Snap-setting pliers need a die that backs up the hollow post of a 15 mm snap while a punch rolls the barrel from the other side. The post takes a dome 9.5 mm across at its foot and 3.7 mm high.

The die stands in a soft steel holder, and the holder's face is the datum. The face is 16.5 mm across. In it is a bore of 8.1 mm, its mouth rounded to 0.6 mm, and 3.0 mm down lies a magnet that keeps the die in. The magnet is brittle and must carry none of the setting force. The dome's top has to stand 7.7 mm above the datum.

Load 2.5 kN, straight down. Users swap the die by hand, often with wet fingers, and it touches bright snap parts. One per tool, 50,000 a year.

The force has to pass into the holder's face, not down the bore. So a 16.5 mm disc, 4 mm thick, sits with its shoulder on that face. Inside the rounded edges the ring of contact runs from 9.3 to 15.7 mm across, about 126 mm², and 2500 / 126 gives 20 MPa, little enough for soft steel.

The stem is 7.9 mm across, 0.1 mm clear all round, and drops in without aim. At 2.85 mm long it ends 0.15 mm above the magnet: close enough to be held firmly, and never loaded. The 0.5 mm fillet at its root clears the bore's rounded mouth.

The dome has a broad 4.5 mm radius, so it does not cut into the post.

C45 suits all of this. It is magnetic, heads cold in this plain stepped shape, and hardens against wear. Nickel plating keeps it bright and clean against the snap.

The model, in CadQuery:

```python
"""Die."""

import cadquery as cq

TOOL_D = 16.5
DIE_DISC, DOME_D, DOME = 4, 9.5, 3.7  # the die for post and stud
STEM_D = 7.9
STEM = 2.85
DIE_FOOT = [(TOOL_D / 2, 0, 0.4), (STEM_D / 2, 0, 0.5), (STEM_D / 2, -STEM, 0.5), (0, -STEM, 0)]
DIE = [(0, DIE_DISC + DOME, 0), (DOME_D / 2 - 1.5, DIE_DISC + DOME, 4.5), (DOME_D / 2, DIE_DISC, 0.5), (TOOL_D / 2, DIE_DISC, 0.4), *DIE_FOOT]


def outline(corners):
    points = [c[:2] for c in corners]
    sketch = cq.Sketch().polygon([*points, points[0]])
    for x, y, radius in corners:
        if radius > 0:
            sketch = sketch.reset().vertices(cq.selectors.NearestToPointSelector((x, y, 0))).fillet(radius)
    return sketch.reset()


result = cq.Workplane("XZ").placeSketch(outline(DIE)).revolve(360, (0, 0, 0), (0, 1, 0))
```
